Each stroke of our bottle-top dispenser draws up to 10 mL of liquid in about a second, and the same volume of air has to enter the bottle. This plug is the way in. It also holds the rear shell against the valve block.

It goes in horizontally. Measured inward from the outer face of the shell's boss, which is 18.8 mm across:
- 0 to 10.8 mm: a clearance hole through the boss, 8.1 mm wide at the face and 8.5 mm at its inner end
- 10.8 to 18.3 mm: an M8 x 1 thread in the PTFE block
- to 20.8 mm: an open 7 mm bore

A 2.5 mm passage down to the bottle is centred 18.3 mm in and must stay open.

Users remove it with a coin. It meets acid vapour from inside and ethanol wipes outside, at 15 to 40 °C, and must not shed metal. Make 3,000 a year.

Air needs a free path, but a wide opening would let more vapour out. A 1.5 mm hole has 1.77 mm², so 10 mL in a second passes at 5.7 m/s. That is a velocity pressure of 19 Pa, and with entry and exit the air loses about 30 Pa, which the pump won't notice.

The shank is 16.8 mm long. After 10.8 mm of boss it has 6 mm in the block's thread, and it stops 1.5 mm before the thread ends, so the head clamps the shell first and the passage stays open. The head is 17.5 mm across and covers most of the boss. Its slot, 2 mm wide and 1.2 mm deep, takes a US cent of 1.52 mm and the thinnest euro coins, of 1.67 mm. A 1.6 mm slot would be 0.07 mm too narrow for any euro coin.

I mould it in polypropylene, with the shank in an unscrewing sleeve. A drafted bore, 4.4 mm at the open end, runs up the shank. It carries the air and keeps the wall near 2 mm, where a solid 8 mm shank would sink as it cools.

Polypropylene withstands ethanol and has no metal to corrode, only traces from its catalyst and additives. Long exposure to strong nitric vapour is to be tested, both for damage and for metal drawn out of the plastic.

The model, in CadQuery:

```python
"""Vent plug. z = 0 is the outer face of the shell's boss, and the shank runs inward along -Z.

VENT_X is that face's distance from the valve block's axis; VENT_TAPPED is the depth
of the thread's end from the side of the block, which is 38 mm across.
"""

import cadquery as cq

DRAFT = 1
BLOCK_D = 38
VENT_M = 8
VENT_TAPPED = 10.5
VENT_D, VENT_X, VENT_HEAD = 17.5, 26.8, 2.2
COIN_W = 2

VENT_SHANK = VENT_X - BLOCK_D / 2 + VENT_TAPPED - 1.5

head = (
    cq.Workplane("XY")
    .circle(VENT_D / 2)
    .extrude(VENT_HEAD, taper=3)
    .faces(">Z")
    .edges()
    .fillet(1.2)
)
shank = cq.Workplane("XY").circle(VENT_M / 2).extrude(-VENT_SHANK)
bore = (
    cq.Workplane("XY", origin=(0, 0, -VENT_SHANK))
    .circle(4.4 / 2)
    .extrude(VENT_SHANK - 0.8, taper=DRAFT)
)
vent = cq.Workplane("XY", origin=(0, 0, -1)).circle(1.5 / 2).extrude(VENT_HEAD + 1)
slot = cq.Workplane("XY", origin=(0, 0, VENT_HEAD)).box(10, COIN_W, 2.4)  # coin slot

result = head.union(shank).cut(bore).cut(vent).cut(slot)
```
